This cover closes the battery bay in the underside of a robot vacuum and carries the pack. Positions are from the pack's centre; heights are upward from the pan's outer face.

- The pan's opening is 143.4 x 44.4 mm. A bay at each end widens it to x = ±80.2 between y = -7.7 and +2.7, with flanks sloping back to x = ±71.7 at y = -15.2 and +10.2.
- The cover seats against a ledge at height 2.
- The lithium pack, 135 x 37 mm and 400 g, has its underside at 4.95.
- Pilot holes for 2.2 mm thread-forming screws lie at x = ±75.5, y = -2.5. Each opens at height 4.2 in the end of an 8.4 mm socket. Screw heads are 4.2 mm wide and 1.8 high.
- The pan slides over door sills, so nothing may project below it.
- Sag under the pack: 1.5 mm at most.
- 60,000 a year.

The pack hangs on two screws 151 mm apart, so stiffness decides the section. I mould the cover in flame-retardant ABS, as it lies against lithium cells.

A flat plate of 44 x 2 mm has a second moment of 29 mm⁴. Two long ribs, 1.2 mm wide and 2.9 high, would raise that to 73. The sag would then be 5·4·151³/(384·2,300·73), about 1 mm when new.

The pack's weight never lifts, though, and ABS under a standing load creeps to about half its modulus. At 1,150 N/mm² a cover with two long ribs would sag by about 2.1 mm, 0.6 too much. So it has six of that section, at y = ±3, ±8 and ±13: they raise the second moment to 145 mm⁴ and hold the lasting sag to about 1.1 mm. Four cross ribs tie them together. All ribs end 0.05 mm under the pack.

The plate fills the opening with 0.2 mm of play all round, and its two broad ears reach the screws. There the plate rises into cups of 8 mm diameter that enter the sockets. Each cup has a 4.8 mm bore, 2.2 deep, and a 2 mm floor for the screw to clamp. The 1.8 mm head ends about 0.4 mm inside the surface, so a sill slides past it.

The part in FreeCAD (millimetres):

```python
"""Battery cover. The pack's centre is at x = 0, y = -65.5, and the pan's outer face at z = 9."""

import math
import FreeCAD as App
import Part
from FreeCAD import Vector

WALL = 2
DRAFT = 0.6
BIG, SMALL, TINY = 2.9, 2.2, 1.9  # thread-forming screws
CLEAR = {BIG: 3.3, SMALL: 2.5, TINY: 2}
PAN_Z = 9
FLOOR_Z = PAN_Z + WALL
BATTERY, BATTERY_Y, BATTERY_ROOF = (135, 37, 38), -65.5, 52  # 4S2P pack of 18650 cells
BATTERY_SCREWS = [(75.5, -68), (-75.5, -68)]
CUP_R, CUP_BORE, CUP_Z = 4, 4.8, 13.2  # cups in the cover sink the screws' heads, so that the pan slides over a sill
SIDES = (1, -1)


def sin(a): return math.sin(math.radians(a))


def tan(a): return math.tan(math.radians(a))


def outline(points, z):
    """A face at height z through (x, y, corner radius)."""
    corners = []
    for before, here, after in zip(points[-1:] + points[:-1], points, points[1:] + points[:1]):
        p = Vector(here[0], here[1], z)
        u = (Vector(before[0], before[1], z) - p).normalize()
        v = (Vector(after[0], after[1], z) - p).normalize()
        half = math.degrees(u.getAngle(v)) / 2
        reach = here[2] / tan(half)
        middle = (u + v).normalize() * (here[2] / sin(half) - here[2])
        corners.append([p + u * reach, p + middle, p + v * reach])
    edges = []
    for a, b in zip(corners, corners[1:] + corners[:1]):
        edges.append(Part.Arc(*a).toShape())
        edges.append(Part.LineSegment(a[-1], b[0]).toShape())
    return Part.Face(Part.Wire(edges))


def block(x, y, w, h, z0, z1):
    return Part.makeBox(w, h, z1 - z0, Vector(x - w / 2, y - h / 2, z0))


def battery_ears():
    """The cover's plate with its two broad ears."""
    x, y, reach = BATTERY[0] / 2 + 4, BATTERY[1] / 2 + 3.5, BATTERY_SCREWS[0][0] + 4.5
    half = [(x, -y, 2), (x, -15, 2), (reach, -7.5, 3), (reach, 2.5, 3), (x, 10, 2), (x, y, 2)]
    points = [(s * u, BATTERY_Y + v, r) for s in SIDES for u, v, r in half[::s]]
    return outline(points, PAN_Z).extrude(Vector(0, 0, WALL))


length, width, height = BATTERY
rib_top = BATTERY_ROOF - height - 0.1

# six long ribs, as the ABS creeps under the pack's standing weight
ribs = [block(x, BATTERY_Y, 1.2, width - 4, FLOOR_Z, rib_top) for x in (-64, -22, 22, 64)]
ribs += [block(0, BATTERY_Y + s * y, length - 2, 1.2, FLOOR_Z, rib_top) for s in SIDES for y in (3, 8, 13)]

cups, bores = [], []
cup_height = CUP_Z - FLOOR_Z
bore_top = CUP_Z - WALL
bore_depth = bore_top - (PAN_Z - 1)
for x, y in BATTERY_SCREWS:
    cups.append(Part.makeCone(CUP_R, CUP_R - cup_height * tan(DRAFT), cup_height, Vector(x, y, FLOOR_Z)))
    bores.append(Part.makeCone(CUP_BORE / 2, CUP_BORE / 2 + bore_depth * tan(DRAFT), bore_depth,
                               Vector(x, y, bore_top), Vector(0, 0, -1)))
    bores.append(Part.makeCylinder(CLEAR[SMALL] / 2, CUP_Z + 1 - PAN_Z, Vector(x, y, PAN_Z)))

cover = battery_ears().multiFuse(ribs + cups).removeSplitter()
for bore in bores:
    cover = cover.cut(bore)

result = cover.removeSplitter()
Part.show(result)
```
